Hold down the battery of a robotic lawn mower, also when the machine is carried nose down, turned over for blade service or dropped off a kerb.

Sizes from the middle of the tray's floor:
- The pack weighs 1.2 kg. It is 210 mm long and 60 wide, and its top lies at 60 mm once the foam under it is squeezed as it should be.
- Fore and aft, the tray's walls hold it. Nothing else holds it upward or endways.
- On one end face a cable gland, 13 mm across, stands out 7 mm; its near edge is 14.5 mm beside the pack's middle line.
- Two 4.2 mm screws go down through the tray, 116 mm to either side along the pack's length.

Take three times the pack's weight, 35 N, in any direction. The place is damp. 10,000 a year; the pack must come out with a screwdriver.

One strip of steel over the pack does it all: its top holds the pack down and its legs stand 1.2 mm off the ends. It is DC01, 1.2 mm thick, bent in a progressive die and then zinc plated against the damp.

The underside of the top lies at 60 mm, so tightening the feet on to the tray squeezes the foam by the right amount, with nothing to adjust.

The gland limits the width. At 25 mm the strip's edge passes it with 2 mm to spare.

The feet reach out 18 mm, with 4.6 mm holes at 116. The squeezed foam, 30 by 180 mm, pushes the pack up all the time, and the strip bears that too. So the foam must be a soft one, which presses with no more than 0.01 N/mm² when squeezed from 6 mm to 4: 54 N in all. With 35 N upward on top of that, each leg pulls with 45 N, 9 mm from its screw, which bends the foot at its hole with about 83 MPa, below the 140 MPa at which the softest DC01 yields. A firm foam of 0.05 N/mm² would push with 270 N and could bend the feet for good. All four bends have an inner radius of one thickness, and the feet have rounded corners.

CAD program (build123d, mm):

```python
"""Battery strap."""

from build123d import *

SIDES = (1, -1)  # left, right
TUB_WALL = 3.5
CASTOR_WELL_TOP = 112
BATTERY = (60, 210, 56)
TRAY_T = 3
TRAY_Z = CASTOR_WELL_TOP + TUB_WALL
PAD, PAD_SQUEEZE = (30, 180, 6), 2
STRAP_T, STRAP_W, STRAP_FOOT, STRAP_Z, STRAP_SCREW_Y = 1.2, 25, 18, TRAY_Z + TRAY_T, 116
BATTERY_Z = STRAP_Z + PAD[2] - PAD_SQUEEZE


def rod(start, way, length, d):
    return Solid.make_cylinder(d / 2, length, Plane(start, z_dir=way))


def bent(points, t, width):
    """A strip along X with square bends of inner radius t; the points (y, z) are its middle line."""
    with BuildPart() as strip:
        with BuildLine(Plane.YZ) as path:
            FilletPolyline(*points, radius=1.5 * t)
        with BuildSketch(Plane(path.wire() @ 0, x_dir=(1, 0, 0), z_dir=path.wire() % 0)):
            Rectangle(width, t)
        sweep(path=path.wire())
    return strip.part


def strap_line():
    t = STRAP_T
    leg, top = BATTERY[1] / 2 + 1.2 + t / 2, BATTERY_Z + BATTERY[2] - STRAP_Z + t / 2
    half = [(leg + STRAP_FOOT, t / 2), (leg, t / 2), (leg, top)]
    return half + [(-y, z) for y, z in half[::-1]]


with BuildPart() as strap:
    add(bent(strap_line(), STRAP_T, STRAP_W))
    fillet(strap.edges().filter_by(Axis.Z).filter_by(lambda e: abs(e.center().Y) > STRAP_SCREW_Y), 3)
    add([rod((0, s * STRAP_SCREW_Y, 0), (0, 0, 1), STRAP_T, 4.6) for s in SIDES], mode=Mode.SUBTRACT)

result = strap.part
```
